Between a robot's turntable and its shoulder sits a hollow quarter bend, made as two halves that meet on the plane through both joint axes. Design one half; its mate is the mirror image.

- Lower joint: a horizontal flange 50 mm across at z = 0, axis vertical.
- Upper joint: the same flange standing upright, 46 mm to the side, axis at z = 53.5.
- Each flange has a spigot 19.8 mm across and 2 mm long, and four M3 screws on a 38 mm circle, at 45° to the parting plane. They come through the flange into the bend.
- Five cables, up to 4.4 mm thick, run from joint to joint and are threaded after assembly.
- The arm loads the bend with about 4 N m, and any give shows at the tool.
- Two halves of this hand are needed each year.

Strength is no issue here: a tube of 51 mm with a 20 mm bore has a section modulus of 12,700 mm³, so 4 N m gives 0.3 MPa. Stiffness and a smooth way for the cables set the shape.

The half is printed in PETG with its parting face on the bed. The layers then follow the curve and do not cross it, so bending in its plane does not pull them apart, and the cable way prints as an open arch, so its support comes out easily.

The centre line is a short straight of 7.5 mm and a quarter circle of radius 46 mm. The 20 mm bore also takes the flanges' spigots, with a small chamfer at each end. Each end has two holes for M3 heat-set inserts, as screws cut into a print would strip. Two 4.2 mm holes, 18 mm either side of the centre line, take dowels that align the halves for gluing.

CAD program (CadQuery, mm):

```python
"""Bend rear. Height runs along y here: the brief's z = 0, where the lower flange sits, is y = 103."""

import math
import cadquery as cq

SHOULDER_Z = 156.5
ARM_FACE = 52
INSERT_HOLE = 5.5
FLANGE_Z = (-6, -1)
FLANGE_PCD = 38
PILOT_D = 20
LID_TOP = 97
BEND_D, BEND_R = 51, ARM_FACE + FLANGE_Z[0]
BEND_FOOT = LID_TOP - FLANGE_Z[0]


def polar(r, angle, about=(0, 0)):
    return about[0] + r * math.cos(math.radians(angle)), about[1] + r * math.sin(math.radians(angle))


def lead_in(point, inward, d, size=0.5):
    return cq.Solid.makeCone(d / 2 + size, d / 2, size, cq.Vector(*point), cq.Vector(*inward))


def insert_holes(plane, point, d=3):
    return (
        cq.Workplane(plane, origin=point)
        .polarArray(FLANGE_PCD / 2, 45, 90, 2)
        .circle((d + 1) / 2)
        .extrude(-INSERT_HOLE)
    )


# x toward the arm, y up, parted at z = 0
BEND_CENTRE = (BEND_R, SHOULDER_Z - BEND_R)
BEND_DOWELS = [polar(BEND_R + r, 135, BEND_CENTRE) for r in (-18, 18)]
BASE_END = (0, BEND_FOOT, 0)
SHOULDER_END = (BEND_R, SHOULDER_Z, 0)


def bend_half():
    path = (
        cq.Workplane("XY")
        .moveTo(0, BEND_FOOT)
        .lineTo(0, BEND_CENTRE[1])
        .tangentArcPoint((BEND_R, SHOULDER_Z), relative=False)
    )
    outer, inner = BEND_D / 2, PILOT_D / 2
    half = (
        cq.Workplane("XZ", origin=BASE_END)
        .moveTo(inner, 0)
        .lineTo(outer, 0)
        .threePointArc((0, outer), (-outer, 0))
        .lineTo(-inner, 0)
        .threePointArc((0, inner), (inner, 0))
        .close()
        .sweep(path)
    )
    dowels = cq.Workplane("XY").pushPoints(BEND_DOWELS).circle(4.2 / 2).extrude(8.5)
    return (
        half.cut(lead_in(BASE_END, (0, 1, 0), PILOT_D - 1, 1))
        .cut(lead_in(SHOULDER_END, (-1, 0, 0), PILOT_D - 1, 1))
        .cut(insert_holes("XZ", BASE_END))
        .cut(insert_holes("YZ", SHOULDER_END))
        .cut(dowels)
    )


result = bend_half()
```
